One plate, used in pairs, is to join each motor of a camera gimbal to its arm. All sizes are from the motor's axis, with x toward the arm.

The motor housing is 64 mm across and 32 mm high. On each face it has a boss of 41.9 mm diameter and four M3 ears at radius 34.5 mm, at 45 degrees. The arm is a 25 mm tube from x = 42, held midway between the plates by clamp blocks 40 mm wide and 8 mm long at x = 50 and 98. Their M3 bolts lie at y = ±16. On one side the motor's leads come out at x = 25.5 through a 5 mm bush, and a cover is screwed on at (37, ±22) and (74, ±18), M3.

A hard landing bends the joint across the plates with 58 N m. Keep within x = 110 and y = ±37; on one arm a controller case begins at x = 111. Annual need: 200.

One plate alone would face 58 N m with a section modulus of about 67 mm³ and fold. Two plates, held 32 mm apart by housing and clamps, work as a box: 58 / 0.035 = 1.7 kN of push and pull, about 12 MPa in the section at the first bolts. So 3 mm of 6061-T6 is enough, and it also gives the cover's M3 screws six turns of thread.

A 42 mm hole centres the plate on the boss. The outline follows the housing's ears, then tapers to 42 mm at x = 104, just past the last bolts. Between the clamps a window of 34 x 18 mm comes out, where little is carried.

Both plates of a pair are the same piece. The lead hole and the cover's tapped holes are idle on one side, which costs nothing and avoids a second part. The plate is routed from sheet with all holes in the same clamping; the cover's are then tapped in a jig.

The part in CadQuery (millimetres):

```python
"""Gimbal plate."""

import math
import cadquery as cq

CLEAR = {2: 2.4, 3: 3.4, 4: 4.5, 5: 5.5}
PLATE = 3
CLAMP_W = 40
CLAMP_BOLTS = 32
UNIT_D = 64
UNIT_BOSS = 42
UNIT_EAR_R = 34.5
UNIT_EAR = 3.5
UNIT_LEAD_R = 25.5
UNIT_CLAMPS = (50, 98)
COVER_SCREWS = [(x, s * y) for x, y in ((37, 22), (74, 18)) for s in (-1, 1)]


def polar(radius, angle, about=(0, 0)):
    return about[0] + radius * math.cos(math.radians(angle)), about[1] + radius * math.sin(math.radians(angle))


def ring_of(radius, count, start=0):
    return [polar(radius, start + k * 360 / count) for k in range(count)]


def bearing_to(a, b):
    return math.degrees(math.atan2(b[1] - a[1], b[0] - a[0]))


def lobe(a, ra, b, rb):
    """Two circles and the band that lies round them."""
    way, lean = bearing_to(a, b), math.degrees(math.acos((ra - rb) / math.dist(a, b)))
    return (
        cq.Workplane("XY")
        .moveTo(*polar(ra, way + lean, a))
        .threePointArc(polar(ra, way + 180, a), polar(ra, way - lean, a))
        .lineTo(*polar(rb, way - lean, b))
        .threePointArc(polar(rb, way, b), polar(rb, way + lean, b))
        .close()
    )


def eared_disc(d, thickness, ear_r=UNIT_EAR):
    """The end of a gimbal motor, with four ears."""
    disc = cq.Workplane("XY").circle(d / 2).extrude(thickness)
    for ear in ring_of(UNIT_EAR_R, 4, 45):
        disc = disc.union(lobe((0.7 * ear[0], 0.7 * ear[1]), 8.5, ear, ear_r).extrude(thickness))
    return (
        disc.edges("|Z")
        .filter(lambda e: abs(math.hypot(e.Center().x, e.Center().y) - d / 2) < 0.01 and abs(e.Center().y) > 1)
        .fillet(6)
    )


ear, end = polar(UNIT_EAR_R, 45)[0], UNIT_CLAMPS[1] + 6
arm = (
    cq.Workplane("XY")
    .polyline([(ear, ear + UNIT_EAR), (end, CLAMP_W / 2 + 1), (end, -CLAMP_W / 2 - 1), (ear, -ear - UNIT_EAR)])
    .close()
    .extrude(PLATE)
    .edges("|Z and >X")
    .fillet(5)
)
window = (
    cq.Workplane("XY")
    .center(sum(UNIT_CLAMPS) / 2, 0)
    .rect(34, 18)
    .extrude(PLATE)
    .edges("|Z")
    .fillet(8)
)

plate = (
    eared_disc(UNIT_D + 2, PLATE)
    .union(arm)
    .cut(window)
    .faces(">Z")
    .workplane(origin=(0, 0, PLATE))
    .hole(UNIT_BOSS)
    .pushPoints(ring_of(UNIT_EAR_R, 4, 45) + [(x, s * CLAMP_BOLTS / 2) for x in UNIT_CLAMPS for s in (-1, 1)])
    .hole(CLEAR[3])
    .pushPoints([(UNIT_LEAD_R, 0)])
    .hole(5)
    .pushPoints(COVER_SCREWS)
    .hole(3)
)

result = plate
```
